Each servo motor on our robot has an angle sensor that reads a small magnet on the end of the rotor. Your part carries that magnet. Zero is the motor's rear face, positive outward. The steel rotor ends at −6 mm and has a central hole 6 mm across and 8 deep. The magnet is a disc, 6 across and 3 thick, and must sit from 1.5 to 4.5 mm. The sensor board's underside is at 7. The part runs in a 14 mm hole in the motor's frame, at up to 4,000 rpm. The steel shaft must not draw off the magnet's field. Both joints may be glued. With six motors to a robot, we need 18,000 a year.

The holder must be non-magnetic, small and truly round, so it is turned from free-cutting brass bar in one chucking.

A stem 5.96 mm across and 7 long enters the rotor's hole. The 0.04 mm of play takes the glue, and 1 mm stays free at the bottom. The shoulder rests on the rotor's end, which sets the height without measuring.

The body is 10 mm across and runs clear of the frame by 2 mm all round. It lifts the magnet's underside 7.5 mm off the steel.

A pocket 6.1 across and 2 deep centres the magnet and leaves 1 mm of it standing out toward the sensor. That gives 2.5 mm between the magnet and the board for the sensor chip.

CAD program (build123d, mm):

```python
"""Magnet holder."""

import math
from build123d import *

def up(z, x=0, y=0):
    return Plane((x, y, z), (1, 0, 0), (0, 0, 1))


SLIP = 0.04
MAGNET_D, MAGNET_THICK, MAGNET_HIGH = 6, 3, 1.5
MAGNET_HOLDER, HOLDER_STEM, ROTOR_SHORT = 10, (6, 7), 6  # brass, which keeps the magnet 7.5 off the steel of the shaft


def belt(circles):
    """The outline that runs anticlockwise round circles (x, y, radius); a negative radius is a hollow."""
    normals = [math.atan2(b[1] - a[1], b[0] - a[0]) - math.acos((a[2] - b[2]) / math.dist(a[:2], b[:2])) for a, b in zip(circles, circles[1:] + circles[:1])]
    at = lambda c, angle: (c[0] + c[2] * math.cos(angle), c[1] + c[2] * math.sin(angle))
    edges = []
    for k, circle in enumerate(circles):
        come, go = normals[k - 1], normals[k]
        if circle[2]:
            turn = (go - come) % math.tau - (math.tau if circle[2] < 0 else 0)
            edges.append(Edge.make_three_point_arc(at(circle, come), at(circle, come + turn / 2), at(circle, go)))
        edges.append(Edge.make_line(at(circle, go), at(circles[(k + 1) % len(circles)], go)))
    return Face(Wire(edges))


def outline(points):
    """A polygon; a third number rounds that corner."""
    if sum(a[0] * b[1] - a[1] * b[0] for a, b in zip(points, points[1:] + points[:1])) < 0:
        points = points[::-1]
    circles = []
    for k, point in enumerate(points):
        here, radius = Vector(point[:2]), point[2] if len(point) > 2 else 0
        come, go = (here - Vector(points[k - 1][:2])).normalized(), (Vector(points[(k + 1) % len(points)][:2]) - here).normalized()
        if radius:
            here += (go - come).normalized() * radius / math.cos(math.radians(come.get_angle(go)) / 2)
        circles.append((here.X, here.Y, math.copysign(radius, come.cross(go).Z)))
    return belt(circles)


def spun(plane, profile, mode=Mode.ADD):
    """A profile (radius, height) revolved about the plane's normal."""
    revolve(plane.location * (Plane.XZ * outline(profile)), Axis(plane.origin, plane.z_dir), mode=mode)


FEATURES = []


def note(kind, label, **sizes):
    FEATURES.append(dict(kind=kind, label=label, **sizes))


def holes(plane, points, profile):
    tool = Solid.revolve(Plane.XZ * outline([(0, profile[0][1]), *profile, (0, profile[-1][1])]), 360, Axis.Z)
    add([plane.location * Pos(*point) * tool for point in points], mode=Mode.SUBTRACT)


def drilled(label, plane, points, diameter, depth, above=0, ream=False):
    note("drill", label, plane=plane, points=points, d=diameter, depth=depth, above=above, ream=ream)
    holes(plane, points, [(diameter / 2, -depth), (diameter / 2, above)])


def turned(profile, edge=0.5, drill=0):
    """A piece turned about z; its square outside corners are chamfered, but for those of a hole that is left as drilled."""
    points = []
    for k, point in enumerate(profile):
        here = Vector(point[:2])
        come, go = here - Vector(profile[k - 1][:2]), Vector(profile[(k + 1) % len(profile)][:2]) - here
        size = point[2] if len(point) > 2 else edge
        if here.X > drill / 2 and size and come.cross(go).Z > 0 and abs(come.dot(go)) < 1e-9 and min(come.length, go.length) > 1.5 * size:
            points += [tuple(here - come.normalized() * size)[:2], tuple(here + go.normalized() * size)[:2]]
        else:
            points.append(point[:2])
    note("turn", "profile", profile=points, drill=drill)
    spun(Plane.XY, points)


def steps(start, *lands):
    """Points of a stepped profile from z = start: each land is (diameter, the z at which it ends)."""
    ends = [start, *(z for _, z in lands)]
    return [(d / 2, z) for (d, _), a, b in zip(lands, ends, ends[1:]) for z in (a, b)]


stem, top = -ROTOR_SHORT - HOLDER_STEM[1], MAGNET_HIGH + MAGNET_THICK - 1
with BuildPart() as holder:
    turned([(0, stem), *steps(stem, (HOLDER_STEM[0] - SLIP, -ROTOR_SHORT), (MAGNET_HOLDER, top)), (0, top)], 0.3)
    drilled("magnet", up(top), [(0, 0)], MAGNET_D + 0.1, MAGNET_THICK - 1)

result = holder.part
```
